A small service platform juts out from a launch frame's head. Two sloping struts, one each side, hold up its outer part: two a year.

Origin: the point on the aft face of a vertical post where the strut begins, on the post's centreline.
- The post is square, 130 wide, its corners rounded to 25.
- The upper end meets the flat underside of a platform beam, 100 wide with corners rounded to 10, at 1,085 aft and 890 up.
- With people at the platform's edge, the beam presses down on the strut with about 6 kN.
- Both neighbours are steel and may be welded.
- Spray, and knocks from gear in handling.

Post and beam faces are square to each other, so a straight tube with two mitres meets both flat. The length between them is 1,403 mm along the axis, at 39 degrees to the horizontal. A saw makes the whole part.

The tube is 70 × 4 in S355. Between their rounded corners, beam and post each have 80 mm of flat, so the tube leaves 5 mm each side for the weld. That takes a fillet with 4 mm legs.

Strength doesn't set this size. The 6 kN load puts 9.5 kN along the tube, or 11 MPa; yielding at about 290 kN and buckling at about 470 kN are both far off. A much lighter tube would carry the people.

The model, in FreeCAD:

```python
"""Stage stay. It lies along z, from the origin on the post to the beam; x points aft and down."""

from math import atan2, degrees, radians, tan
import FreeCAD as App
import Part
from FreeCAD import Vector

FORE = Vector(0, 1, 0)
UP = Vector(0, 0, 1)

PLATFORM_Z = 7450
POST = {"w": 130, "h": 130, "wall": 12.5}
POST_X = 1140
POST_Y = 1000
STAY = {"d": 70, "wall": 4}
STAY_Z = 6560
STAGE_AFT = -2750


def between(a, b, face_a, face_b):
    """A brace from a to b that lies flat on two faces: its length and its two mitres."""
    way = (b - a).normalize()
    normals = [n * (1 if n.dot(way) > 0 else -1) for n in (face_a, face_b)]
    across = (normals[0] - way * normals[0].dot(way)).normalize()
    start, end = [-degrees(atan2(n.dot(across), n.dot(way))) for n in normals]
    return (b - a).Length, start, end


def sawn(section, length, start, end):
    """A length of tube along z with its two mitres."""
    d, wall = section["d"], section["wall"]
    spare = d
    base = Vector(0, 0, -spare)
    outer = Part.makeCylinder(d / 2, length + 2 * spare, base)
    inner = Part.makeCylinder(d / 2 - wall, length + 2 * spare, base)

    # Side view between the two saw cuts, wider than the tube
    low = d * tan(radians(start))
    high = d * tan(radians(end))
    side_view = Part.makePolygon([
        Vector(-d, -d, -low),
        Vector(d, -d, low),
        Vector(d, -d, length + high),
        Vector(-d, -d, length - high),
        Vector(-d, -d, -low),
    ])
    kept = Part.Face(side_view).extrude(Vector(0, 2 * d, 0))
    return outer.cut(inner).common(kept)


def stage_stay(side):
    return between(
        Vector(side * POST_X, -POST_Y - POST["h"] / 2, STAY_Z),
        Vector(side * POST_X, STAGE_AFT + 600, PLATFORM_Z),
        FORE,
        UP,
    )


def make_stage_stay():
    return sawn(STAY, *stage_stay(1))


result = make_stage_stay()
Part.show(result)
```
